This part closes the underside of a touch table's housing and ties its long walls together. One technician takes it down from below, with a socket box attached.

Datum: its middle, x to the front. M4 nuts in the housing are at x ±301, five a side, 230 mm apart. The housing is 622 mm deep, and 1021 mm wide inside. It slopes 10°, down to the front, and its front and rear walls are plumb. Eight M4 posts at y ±100, x −253, −123, 7 and 137, frame the boards, which must be reachable without taking the cover off; a separate lid goes there.

It carries:
- two speakers at (200, ±300), screws 114 mm apart
- an antenna with a 6.35 mm bush at (−235, −380)
- the socket box, six M4 screws at x −125, 65 and 255, y 382 and 498
- a 25 mm grommet at (170, 425)

Some 50 W must escape without a fan, through openings of 3 mm at most. Yearly need: 600.

With over 500 small holes, this is a turret punching job: 1 mm DC01, punched, folded and powder coated, with the lands at the screws masked for earthing. The sheet is 616 x 1019 mm, and a 20 mm flange at each end goes up inside the housing and stiffens it.

The vents are 3 mm holes at 6 mm pitch, so the webs are as wide as the holes. Four fields of 96 sit at (±250, ±170), and 84 holes lie under each speaker.

A hatch of 390 x 180 mm between the posts opens on the boards.

For one person working from below, the cover can hang on four slack screws in slots. Two are front edge screws, whose slots run out through the edge. The other two are lid screws, put back in the rear posts once the lid is off; their slots are keyholes with a 9.5 mm eye. With all the other screws off, the cover still hangs. Pushed 12 mm uphill, it comes straight down. With a socket box of about 1.3 kg on it, it balances near y 95, inside the four screws, which reach y 165 there.

The keyholes are at the posts so that the lid shuts their eyes: it is 224 mm across and overlaps them by 7 mm. At the rear edge screws, the eyes would lie wholly past the edge of the housing's flange and stay open into the housing, over three times the 3 mm allowed.

CAD program (FreeCAD, mm):

```python
"""Bottom cover."""

from math import cos, radians, tan

import FreeCAD as App
import Part
from FreeCAD import Vector

SLOPE = 10
LEAN = tan(radians(SLOPE))
BEZEL_W = 622
BEZEL_T = 1.5
BEZEL_H = 48.5
RETURN_NUT_IN = 9
RETURN_NUT_PITCH = 230
M3_CLINCH = 4.2
M4_CLINCH = 5.4
POST_PITCH = (130, 200)
POST_COUNT = 4
COMPUTER_AT = (50, 0)
COVER_T, COVER, COVER_FLANGE_L, COVER_FLANGE_H = 1, (616, 1019), 554, 20
COVER_HOLE, KEYHOLE_D, KEYHOLE_SLIDE = 5.5, 9.5, 12
HATCH = (390, 180)
MESH_D, MESH_PITCH, MESH_ROWS = 3, 6, 6  # the largest bottom opening of a fire enclosure, IEC 62368-1
VENT_PATTERN, VENT_COUNT, GRILLE_COUNT = (500, 340), 16, 14
SPEAKERS_AT, SPEAKER_PITCH = [(200, -300), (200, 300)], 114
ANTENNA_AT = (-235, -380)
ANTENNA_HOLE = 6.8
BOX_AT = (65, 440)
BOX_PITCH = (190, 116)
GROMMET_AT, GROMMET_HOLE = (105, -15), 25


def corners(pattern, at=(0, 0)):
    return [(at[0] + i * pattern[0] / 2, at[1] + j * pattern[1] / 2) for i in (-1, 1) for j in (-1, 1)]


def pair(at, dx, dy):
    return [(at[0] + i * dx / 2, at[1] + i * dy / 2) for i in (-1, 1)]


def row(x, pitch, count):
    return [(x, (k - (count - 1) / 2) * pitch) for k in range(count)]


def two_rows(at, pitch, count):
    return [(at[0] + x, at[1] + y) for side in (-1, 1) for y, x in row(side * pitch[1] / 2, pitch[0], count)]


RETURN_Z = BEZEL_H - BEZEL_T / 2
HATCH_AT = (-RETURN_Z * LEAN - COMPUTER_AT[0], COMPUTER_AT[1])  # COMPUTER_AT is from the middle of the housing's top face, x to the rear
EDGE_X = (BEZEL_W - BEZEL_T / cos(radians(SLOPE))) / 2 - RETURN_NUT_IN
EDGE_SCREWS = [p for side in (-1, 1) for p in row(side * EDGE_X, RETURN_NUT_PITCH, 5)]
POSTS = two_rows(HATCH_AT, POST_PITCH, POST_COUNT)
# At the two rear posts, where the lid shuts the eyes, and at two front edge screws
KEYHOLES = POSTS[::POST_COUNT] + [p for p in EDGE_SCREWS if p[0] > 0 and abs(p[1]) == RETURN_NUT_PITCH]
SPEAKER_SCREWS = [p for at in SPEAKERS_AT for p in pair(at, 0, SPEAKER_PITCH)]
BOX_SCREWS = two_rows(BOX_AT, BOX_PITCH, 3)
GROMMET = (BOX_AT[0] + GROMMET_AT[0], BOX_AT[1] + GROMMET_AT[1])


def block(length, width, height, at=(0, 0), z=0):
    return Part.makeBox(length, width, height, Vector(at[0] - length / 2, at[1] - width / 2, z))


def round_bottom(solid, z, radius):
    """Fillet the two edges along x at height z of a block centred on x = 0."""
    edges = [e for e in solid.Edges if abs(e.CenterOfMass.x) < 1e-6 and abs(e.CenterOfMass.z - z) < 1e-6]
    return solid.makeFillet(radius, edges)


def channel(length, width, height, t):
    """Sheet with both sides along x bent up, t inside the bend and 2 t outside."""
    outside = round_bottom(block(length, width, height), 0, 2 * t)
    inside = round_bottom(block(length, width - 2 * t, height - t, z=t), t, t)
    return outside.cut(inside)


def hole(d, x, y):
    return Part.makeCylinder(d / 2, COVER_T, Vector(x, y, COVER_T), Vector(0, 0, -1))


def slot(slide, d, x, y):
    """Slot along x with its middle at x, y."""
    r = d / 2
    x1, x2 = x - slide / 2, x + slide / 2
    outline = Part.Wire([
        Part.LineSegment(Vector(x1, y - r, 0), Vector(x2, y - r, 0)).toShape(),
        Part.Arc(Vector(x2, y - r, 0), Vector(x2 + r, y, 0), Vector(x2, y + r, 0)).toShape(),
        Part.LineSegment(Vector(x2, y + r, 0), Vector(x1, y + r, 0)).toShape(),
        Part.Arc(Vector(x1, y + r, 0), Vector(x1 - r, y, 0), Vector(x1, y - r, 0)).toShape(),
    ])
    return Part.Face(outline).extrude(Vector(0, 0, COVER_T))


COVER_HOLES = {COVER_HOLE: [p for p in EDGE_SCREWS + POSTS if p not in KEYHOLES],
               KEYHOLE_D: [(x + KEYHOLE_SLIDE, y) for x, y in KEYHOLES if x < 0], M4_CLINCH: BOX_SCREWS, M3_CLINCH: SPEAKER_SCREWS,
               ANTENNA_HOLE: [ANTENNA_AT], GROMMET_HOLE: [GROMMET]}
KEY_SLOTS = [(x + KEYHOLE_SLIDE / 2, y) for x, y in KEYHOLES]  # it hangs on four slackened screws until it is pushed uphill
MESHES = {VENT_COUNT: corners(VENT_PATTERN), GRILLE_COUNT: SPEAKERS_AT}

cover = block(COVER[0], COVER[1] - 4 * COVER_T, COVER_T)
cover = cover.fuse(channel(COVER_FLANGE_L, COVER[1], COVER_FLANGE_H, COVER_T)).removeSplitter()

openings = [hole(d, x, y) for d, points in COVER_HOLES.items() for x, y in points]
openings += [slot(KEYHOLE_SLIDE, COVER_HOLE, x, y) for x, y in KEY_SLOTS]
openings.append(block(HATCH[0], HATCH[1], COVER_T, HATCH_AT))
for count, middles in MESHES.items():
    for x, y in middles:
        for _, dx in row(0, MESH_PITCH, MESH_ROWS):
            for _, dy in row(0, MESH_PITCH, count):
                openings.append(hole(MESH_D, x + dx, y + dy))

result = cover.cut(openings)
Part.show(result)
```
